A robot's spring balancer has a rod that slides in and out through an iron front plate. This part guides the rod. Distances are from the plate's front face.
- Rod: hard chromed, 44.95 mm over the chrome, with a stroke of 217 mm. When it is fully in, its thicker shank begins 8 mm in front of the face.
- Plate: a 56 mm bore, 100 mm deep, open at both ends. A grease hole meets the bore about 29 mm behind the face.
- Behind the plate's hub, up to 70 mm is free.
- A grease plug sits in the face, 48 mm from the axis.
- Side load: at most the balancer's own weight, 1.3 kN.
- Relubricated by grease gun; 3,000 a year.

A slow sliding rod with a small side load suits a greased plain bush, and phosphor bronze runs well on hard chrome. I turn it from cast tube, with bore and seat in one chucking so that they are concentric.

It is 126 mm long and reaches 20 mm past the hub. The pressure is only 1,300 N / (45 × 126 mm) = 0.23 MPa; the length is there to guide the rod. The seat is 0.05 mm over the 56 mm bore, for a press fit. Pressing closes the bore by about 0.04, so I turn it to 45.06 and keep 0.07 mm of play.

A 6 mm flange stops the bush against the plate and stays 2 mm short of the rod's shank. A groove 8 mm wide round the outside meets the grease hole wherever the bush ends up turned, and four 5 mm holes lead from it to the rod.

The part in build123d (millimetres):

```python
"""Rod bush. Its axis is z, which points forward out of the plate; the plate's front face is at z = 272."""

import math
from collections import namedtuple
from build123d import *

X = Vector(1, 0, 0)
Z = Vector(0, 0, 1)


def level(z, x=0, y=0):
    """A plane that looks up."""
    return Plane((x, y, z), X, Z)


def polar(r, angle):
    return r * math.cos(math.radians(angle)), r * math.sin(math.radians(angle))


def radial(axis, r, angle):
    """A plane that looks away from an axis."""
    out = axis.from_local_coords(polar(1, angle)) - axis.origin
    return Plane(axis.origin + out * r, axis.z_dir.cross(out), out)


Hole = namedtuple("Hole", "plane d depth tap tap_depth ream", defaults=(0, 0, 0))  # drilled down from its plane
Seat = namedtuple("Seat", "plane d high fit island", defaults=(False, 0))  # round face or bore above its plane; a fit has a lead-in
Flat = namedtuple("Flat", "plane long wide high corner", defaults=(10,))  # rectangular face or pocket above its plane
Profile = namedtuple("Profile", "outer inner")  # (radius, z) along a turned piece
LEAD_IN = 0.8
BARREL_MOUTH = 248
FRONT_THICK = 24
ROD_D = 45
BUSH_D = 56
BUSH_FLANGE = 6
FRONT_HUB = 172


def arcs(corners):
    """A closed wire through corners (start, middle, end); a corner without a middle is sharp."""
    edges = []
    for (a, m, b), (following, _, _) in zip(corners, corners[1:] + corners[:1]):
        edges += ([Edge.make_three_point_arc(a, m, b)] if m else []) + [Edge.make_line(b, following)]
    return Wire(edges)


def rounded(points):
    """The face within points (x, y) or (x, y, corner radius); a negative radius is a chamfer."""
    corners = []
    for before, here, after in zip((points[-1], *points), points, (*points[1:], points[0])):
        p = Vector(here[:2])
        if len(here) == 2:
            corners.append((p, None, p))
            continue
        u, v = (Vector(before[:2]) - p).normalized(), (Vector(after[:2]) - p).normalized()
        if here[2] < 0:
            corners += [(p - w * here[2], None, p - w * here[2]) for w in (u, v)]
            continue
        half = math.radians(u.get_angle(v)) / 2
        leg = here[2] / math.tan(half)
        corners.append((p + u * leg, p + (u + v).normalized() * here[2] * (1 / math.sin(half) - 1), p + v * leg))
    return Face(arcs(corners))


def prism(face, z0, z1, plane=Plane.XY):
    return plane * Solid.extrude(Pos(0, 0, z0) * face, (0, 0, z1 - z0))


def spun(points, plane=Plane.XY):
    """The body of revolution of points (radius, z[, corner radius])."""
    return plane * Solid.revolve(Plane.XZ * rounded(points), 360, Axis.Z)


def cutter(feature):
    """The room that a machined feature takes out."""
    if isinstance(feature, Flat):
        with BuildSketch() as outline:
            (SlotOverall(feature.long, feature.wide) if 2 * feature.corner == feature.wide else RectangleRounded(feature.long, feature.wide, feature.corner))
        return prism(outline.face(), 0, feature.high, feature.plane)
    r = feature.d / 2
    if isinstance(feature, Seat):
        mouth = [(r, feature.high - LEAD_IN), (r + LEAD_IN + 0.5, feature.high + 0.5)] if feature.fit else [(r, feature.high)]
        return spun([(feature.island / 2, 0), (r, 0), *mouth, (feature.island / 2, mouth[-1][1])], feature.plane)
    wide = (feature.tap or feature.ream) / 2
    mouth = [(r, -feature.tap_depth), (wide, -feature.tap_depth), (wide, 0.5)] if wide else [(r, 0.5)]
    return spun([(0, -feature.depth - 0.6 * r), (r, -feature.depth), *mouth, (0, 0.5)], feature.plane)


def machine(features):
    """Cuts seats, flats or holes out of the piece that is being built."""
    add([cutter(f) for f in features], mode=Mode.SUBTRACT)


def stepped(z0, outside, inside=(), chamfer=0.5):
    """A turned profile from steps (diameter, z at which it ends), with a chamfer on every outside corner."""
    def line(steps, out):
        points, z = [], z0
        for k, (d, end) in enumerate(steps):
            for at, way, n in ((z, 1, k - 1), (end, -1, k + 1)):
                drop = out * (d - steps[n][0]) / 2 if 0 <= n < len(steps) else 9
                c = min(chamfer, drop)
                points += [(d / 2 - out * c, at), (d / 2, at + way * c)][::way] if drop > 0 else [(d / 2, at)]
            z = end
        return [p for p, q in zip(points, points[1:] + [(-1, 0)]) if math.dist(p, q) > 1e-6]
    return Profile(line(outside, 1), line(inside, -1) if inside else [(0, z0), (0, outside[-1][1])])


def turn(profile):
    """Revolves a turned profile into the piece that is being built."""
    revolve(Plane.XZ * rounded(profile.outer + profile.inner[::-1]), Axis.Z)


def turned(profile, *cuts, features=()):
    """A turned blank, less its teeth, splines and keyways, and its milled and drilled features."""
    with BuildPart() as piece:
        turn(profile)
        for cut in cuts:
            add(cut, mode=Mode.SUBTRACT)
        for kind in (Seat, Hole):
            if some := [f for f in features if isinstance(f, kind)]:
                machine(some)
    return piece.part


BUSH_FACE = BARREL_MOUTH + FRONT_THICK
BUSH_PRESS, BUSH_BORE, BUSH_GROOVE = 0.05, ROD_D + 0.06, (BARREL_MOUTH - 8, BARREL_MOUTH)
ROD_BUSH = stepped(FRONT_HUB - 20, [(BUSH_D - 0.5, FRONT_HUB), (BUSH_D + BUSH_PRESS, BUSH_GROOVE[0]), (BUSH_D - 3, BUSH_GROOVE[1]), (BUSH_D + BUSH_PRESS, BUSH_FACE), (74, BUSH_FACE + BUSH_FLANGE)],
                   [(BUSH_BORE, BUSH_FACE + BUSH_FLANGE)], 1)
BUSH_FEEDS = [Hole(radial(level(sum(BUSH_GROOVE) / 2), BUSH_D / 2, a), 5, 8) for a in range(0, 360, 90)]  # grease passes from the groove to the rod

result = turned(ROD_BUSH, features=BUSH_FEEDS)
```
